- Datum: floor, midway between the wheels; nose toward -x.
- Chassis of a small robot car: holds drives, battery, electronics and sockets.
- Four gearmotors, axes at x ±48, z 34, faces at y ±74.7: 7 mm boss, two M3 threads 17 mm apart, at most 6 deep.
- Each wheel, at y ±97, brings 7 N upward and 5 N sideways at the floor.
- A cover with inner walls at y ±76 drops over it. Its M3 screws sit at (x, z) (±14, 18.5), (0, 42.5), (-70.2, 62.2), (83.2, 61.2).
- Battery 51 x 73 mm, held at (0, ±52). Board holes on 52 x 86 mm.
- Rear openings: 19.2 x 13 mm for a switch at y -36; 12.2 mm at 0 and 8.2 mm at 36 for sockets.
- Front: two M6 screws at y ±48.5.
- Underside at least 10 mm up; cover's top at z 72 inside.
- 2,000 a year, indoors.

One strip of 1 mm stainless 304, laser-cut and folded, makes nose, belly and tail, with the belly at z 13. It is 151 mm wide, which leaves 0.5 mm to each cover wall.

A flange folded up from each side of the belly carries two motors, so their spacing comes from one cut blank. Alone it would lean by 0.3° or more under two wheels, so three of the cover's screws clamp each flange to the wall: two low down, one at z 42.5. Four small tabs at nose and tail take the other screws. A lip on each flange leans inward by 30° and leads the wall in.

The tabs and flanges have 1 mm reliefs beside their bends. Folding moves holes, so those for clinch nuts and standoffs are drilled to 4.2 mm afterwards, in a jig located on the motor holes. The sheet is brushed to break its edges.

CAD program (build123d, mm):

```python
"""Lower shell."""

import math
from build123d import *

TYRE_D = 68
WHEELBASE = 96
AXLE_Z = TYRE_D / 2
SHEET, BEND_R = 1, 1
BEND_OUT = BEND_R + SHEET
M3_CLEAR = 3.4
M6_CLEAR = 6.6
CLINCH_HOLE = 4.2  # for self-clinching nuts and standoffs; drilled in a jig after folding, so that the folds don't shift them
BODY_W = 154
BELLY_Z = 13
WALL_IN = BODY_W / 2 - SHEET
NOSE_LINE = [(-66, 70), (-96, 57), (-85, 28), (-44, BELLY_Z)]
TAIL_LINE = [(44, BELLY_Z), (82, 27), (90, 67)]  # it ends low enough for nuts under slots at the rear of the cover's top
CORNERS = NOSE_LINE + TAIL_LINE
BONNET, NOSE, CHIN, BELLY, RAMP, TAIL = range(6)  # its panels
SEAM, SHELL_PLAY = 0.5, 0.3  # from a side wall to the panels' edges, and to the tabs and flanges; the side screws draw the play shut
LOWER_W, TAB_OUT = 2 * (WALL_IN - SEAM), WALL_IN - SHELL_PLAY
TAB_W, TAB_H, TAB_HOLE_H, TAB_CORNER_R, RELIEF_W = 14, 11, 5.5, 3, 1
BELLY_SCREW_X = 14
FLANGE_ROOT_L, FLANGE_L, FLANGE_TOP_Z, FLANGE_CORNER_R = 82, 122, 48, 10
FLANGE_HEEL_Z, FLANGE_KNEE_Z = 17, 25  # its ends rise clear of chin and ramp
FLANGE_WINDOW, FLANGE_WINDOW_Z, FLANGE_WINDOW_R = (40, 12), 30.5, 5
FLANGE_SCREW_Z = 42.5  # between the tyres: it ties the flange's top to the wall, against the wheels' overhang
GUIDE_L, GUIDE_H, GUIDE_ANGLE = 64, 6, 30
FITTING_Y = 48.5
FITTING_UP = 1
BOSS_HOLE = 7.2
MOTOR_SCREW_PITCH = 17
STRAP_SCREW_Y = 52
BOARD_HOLES = (52, 86)
SWITCH_Y = -36
SWITCH_CUT = (19.2, 13)
JACK_Y = 36
JACK_HOLE = 8.2
LINK_HOLE = 12.2
CONTROLS_UP = -4  # from the middle of the tail: the switch and both sockets stay under the cover's top, which ends at x 95
SIDES = (-1, 1)


def panel_length(panel):
    return math.dist(CORNERS[panel], CORNERS[panel + 1])


def panel_plane(panel):
    """The middle of a panel's outer face: x runs on toward the tail, y across, z into the body."""
    a, b = (Vector(x, 0, z) for x, z in CORNERS[panel:panel + 2])
    way = (b - a).normalized()
    return Plane((a + b) / 2, x_dir=way, z_dir=(-way.Z, 0, way.X))


TABS = [(BONNET, (TAB_W - panel_length(BONNET)) / 2), (TAIL, (panel_length(TAIL) - TAB_W) / 2)]
FLANGE_SCREWS = [*[(s * BELLY_SCREW_X, BELLY_Z + TAB_HOLE_H) for s in SIDES], (0, FLANGE_SCREW_Z)]
AXLES = [(s * WHEELBASE / 2, AXLE_Z) for s in SIDES]


def near(sketch, points):
    """The sketch's vertices that lie at these points."""
    return [v for v in sketch.vertices() if any(math.dist((v.X, v.Y), p) < 0.01 for p in points)]


def bend_sketch(u, v, way_u, way_v):
    """The section of a square bend whose outer faces would meet at (u, v); the corner points along the two signs."""
    with BuildSketch() as bend:
        with Locations((u - way_u * BEND_OUT, v - way_v * BEND_OUT)):
            Circle(BEND_OUT)
            Circle(BEND_R, mode=Mode.SUBTRACT)
        with Locations((u - way_u * BEND_OUT / 2, v - way_v * BEND_OUT / 2)):
            Rectangle(BEND_OUT, BEND_OUT, mode=Mode.INTERSECT)
    return bend.sketch


def panel_openings(panel, pilot=None):
    """What is cut out of one panel of the lower shell, in the panel's own plane. pilot: the size of the clinch holes before they are drilled."""
    root = TAB_OUT - BEND_OUT
    with BuildSketch() as cuts:
        for along, width in [(0, FLANGE_ROOT_L)] if panel == BELLY else [(a, TAB_W) for p, a in TABS if p == panel]:
            with Locations((along, 0)):
                with GridLocations(0, 2 * root + TAB_H, 1, 2):  # room for the bends of tabs and flanges, with a relief on each side
                    Rectangle(width, TAB_H)
                with GridLocations(width + RELIEF_W, 2 * TAB_OUT, 2, 2):
                    SlotOverall(2 * (BEND_OUT + RELIEF_W), RELIEF_W, rotation=90)
        if panel == NOSE:
            with Locations((-FITTING_UP, 0)), GridLocations(0, 2 * FITTING_Y, 1, 2):
                Circle(M6_CLEAR / 2)
        if panel == BELLY:
            with GridLocations(*BOARD_HOLES, 2, 2):
                Circle((pilot or CLINCH_HOLE) / 2)
            with GridLocations(0, 2 * STRAP_SCREW_Y, 1, 2):
                Circle((pilot or CLINCH_HOLE) / 2)
        if panel == TAIL:
            with Locations((CONTROLS_UP, SWITCH_Y)):
                Rectangle(*SWITCH_CUT, rotation=90)
            with Locations((CONTROLS_UP, 0)):
                Circle(LINK_HOLE / 2)
            with Locations((CONTROLS_UP, JACK_Y)):
                Circle(JACK_HOLE / 2)
    return cuts.sketch


def tab_sketch(clinch_hole=CLINCH_HOLE):
    """A tab beyond its bend; its y is the height over the panel's outer face."""
    with BuildSketch() as tab:
        with Locations((0, BEND_OUT)):
            Rectangle(TAB_W, TAB_H - BEND_OUT, align=(Align.CENTER, Align.MIN))
        fillet(tab.vertices().group_by(Axis.Y)[-1], TAB_CORNER_R)
        with Locations((0, TAB_HOLE_H)):
            Circle(clinch_hole / 2, mode=Mode.SUBTRACT)
    return tab.sketch


def flange_sketch(clinch_hole=CLINCH_HOLE):
    """A motor flange between its two bends, in x and z."""
    half = [(FLANGE_ROOT_L / 2, BELLY_Z + BEND_OUT), (FLANGE_ROOT_L / 2, FLANGE_HEEL_Z), (FLANGE_L / 2, FLANGE_KNEE_Z), (FLANGE_L / 2, FLANGE_TOP_Z)]
    with BuildSketch() as flange:
        Polygon(*half, *[(-x, z) for x, z in half[::-1]], align=None)
        fillet(near(flange, [(s * x, z) for x, z in half[2:] for s in SIDES]), FLANGE_CORNER_R)
        fillet(near(flange, [(s * half[1][0], FLANGE_HEEL_Z) for s in SIDES]), BEND_OUT)
        with Locations((0, FLANGE_WINDOW_Z)):
            RectangleRounded(*FLANGE_WINDOW, FLANGE_WINDOW_R, mode=Mode.SUBTRACT)
        with Locations(*FLANGE_SCREWS):
            Circle(clinch_hole / 2, mode=Mode.SUBTRACT)
        with Locations(*AXLES):  # the face of a 25 mm gearmotor
            Circle(BOSS_HOLE / 2, mode=Mode.SUBTRACT)
            with GridLocations(0, MOTOR_SCREW_PITCH, 1, 2):
                Circle(M3_CLEAR / 2, mode=Mode.SUBTRACT)
    return flange.sketch


def guide_sketch():
    """A flange's lip beyond its bend."""
    with BuildSketch() as guide:
        Rectangle(GUIDE_L, GUIDE_H, align=(Align.CENTER, Align.MIN))
        fillet(guide.vertices().group_by(Axis.Y)[-1], TAB_CORNER_R)
    return guide.sketch


inward = [panel_plane(p).z_dir for p in range(len(CORNERS) - 1)]
mitres = [inward[0], *((a + b) / (1 + a.dot(b)) for a, b in zip(inward, inward[1:])), inward[-1]]
inner = [(x + SHEET * m.X, z + SHEET * m.Z) for (x, z), m in zip(CORNERS, mitres)]
openings = {p: panel_openings(p) for p in (BONNET, NOSE, BELLY, TAIL)}
leaf, bend, plate, lip = tab_sketch(), bend_sketch(-TAB_OUT, 0, -1, -1), flange_sketch(), guide_sketch()
with BuildPart() as tab:
    with BuildSketch(Plane.YZ):
        add(bend)
    extrude(amount=TAB_W / 2, both=True)
    with BuildSketch(Plane.XZ.offset(TAB_OUT)):
        add(leaf)
    extrude(amount=-SHEET)
crease = Axis((0, BEND_OUT - TAB_OUT, FLANGE_TOP_Z), (-1, 0, 0))
with BuildPart() as flange:
    with BuildSketch(Plane.YZ), Locations((0, BELLY_Z)):
        add(bend)
    extrude(amount=FLANGE_ROOT_L / 2, both=True)
    with BuildSketch(Plane.XZ.offset(TAB_OUT)):
        add(plate)
    extrude(amount=-SHEET)
    with BuildSketch(Plane.XY.offset(FLANGE_TOP_Z)), Locations((0, SHEET / 2 - TAB_OUT)):
        Rectangle(GUIDE_L, SHEET)
    revolve(axis=crease, revolution_arc=GUIDE_ANGLE)
    with BuildSketch(Plane(crease.position, x_dir=(1, 0, 0), z_dir=Vector(0, -1, 0).rotate(Axis.X, -GUIDE_ANGLE)).offset(BEND_R)):
        add(lip)
    extrude(amount=SHEET)
with BuildPart() as shell:
    with BuildSketch(Plane.XZ) as section:
        Polygon(*CORNERS, *inner[::-1], align=None)
        fillet(near(section, CORNERS[1:-1]), BEND_OUT)
        fillet(near(section, inner[1:-1]), BEND_R)
    extrude(amount=LOWER_W / 2, both=True)
    for panel, cuts in openings.items():
        with BuildSketch(panel_plane(panel)):
            add(cuts)
        extrude(amount=SHEET, mode=Mode.SUBTRACT)
    with Locations(*[panel_plane(p).location * Location((along, 0), turn) for p, along in TABS for turn in (0, 180)]):
        add(tab.part)
    with PolarLocations(0, 2):
        add(flange.part)

result = shell.part
```
